At the free end of each long belt in a laser cutter, a toothed pulley turns on this shaft at up to 560 rpm. Distances count from the bearing block's middle, positive toward its cover. Two 6001 bearings of 12 bore occupy −10 to −2 and 3.8 to 11.8, and the cover's inner face is at 12. The block's lip at −10, a spacer ring of 5.8 and the cover keep their outer rings in place. The pulley, also of 12 bore, has its belt at −25, its hub's end at −43 and two M4 set screws, square to each other, at −38.5. The belt's two runs pull up to 320 N each, together 640 N sideways. The shaft must not wander along its axis, and pulleys must come off for a belt change. Needed: 900 a year.

Bearings should grip the shaft while the pulley slides off, so one nominal 12 mm gets two fits. The journals are ground to 12.01 for a light press, and the pulley's end to 11.98.

Between the bearings a collar of 15 fills the 5.8 gap. Each bearing is pushed on from its own end against it, and that fixes the shaft in its bearings without rings or grooves. Under the cover the outer rings keep 0.2 of play, from 11.8 to 12. That is harmless, as the belt is 15 wide and runs between flanges 16 apart.

The overhung belt bends the shaft most at the first bearing: 640 N × 19 mm = 12.2 N m, or 72 MPa on 12 mm. C45 carries that easily.

The shaft is 55 long, flush with the hub at one end and with the cover's inner face at the other. Under each set screw lies a flat 0.6 deep and 6 long at −38.5, the second a quarter turn from the first, so neither screw's burr can jam the pulley. With only one flat, the other screw would bear on the round shaft, where the pulley has only 0.02 of clearance, and its burr could hold the pulley fast at a belt change. Both flats are beyond the belt, where there is no bending.

The part in CadQuery (millimetres):

```python
"""Idler shaft."""

import cadquery as cq

PULLEY_WIDTH = 16
PULLEY_HUB = 9
BEARING, BEARING_SPACE, BEARING_LIP = (12, 28, 8), 5.8, 2  # 6001
HOUSING = (44, 24, 74)
BELT_U = -25  # along the shaft from the block's middle: long belt
SHAFT_START, SHAFT_END, SHAFT_COLLAR, SHAFT_FLAT, FIT = -43, 12, 15, 0.6, 0.02

BEARING_US = (BEARING_LIP - HOUSING[1] / 2, BEARING_LIP - HOUSING[1] / 2 + BEARING[2] + BEARING_SPACE)
SCREW_U = PULLEY_WIDTH / 2 + 1 + PULLEY_HUB / 2  # from a pulley's teeth to its set screw


def shaft_profile():
    """Two bearing journals against a collar, and a slip fit for the pulley at the start. The idler's shaft ends with its second journal."""
    slip, journal, a, b = BEARING[0] - FIT, BEARING[0] + 0.01, BEARING_US[0] + BEARING[2], BEARING_US[1]
    points = [(0, SHAFT_START), (slip - 1, SHAFT_START), (slip, SHAFT_START + 0.5), (slip, BEARING_US[0] - 1.5), (journal, BEARING_US[0] - 1), (journal, a),
              (SHAFT_COLLAR, a), (SHAFT_COLLAR, b), (journal, b), (journal, SHAFT_END - 0.5), (journal - 1, SHAFT_END), (0, SHAFT_END)]
    return [(diameter / 2, z) for diameter, z in points]


def make_idler_shaft():
    shaft = cq.Workplane("XZ").polyline(shaft_profile()).close().revolve(360, (0, 0), (0, 1))
    seat = BEARING[0] / 2 - SHAFT_FLAT
    for plane in ("YZ", "XZ"):  # a flat under each of a pulley's two set screws
        flat = cq.Workplane(plane).workplane(offset=seat).center(0, BELT_U - SCREW_U).rect(BEARING[0], 6).extrude(2)
        shaft = shaft.cut(flat)
    return shaft


result = make_idler_shaft()
```
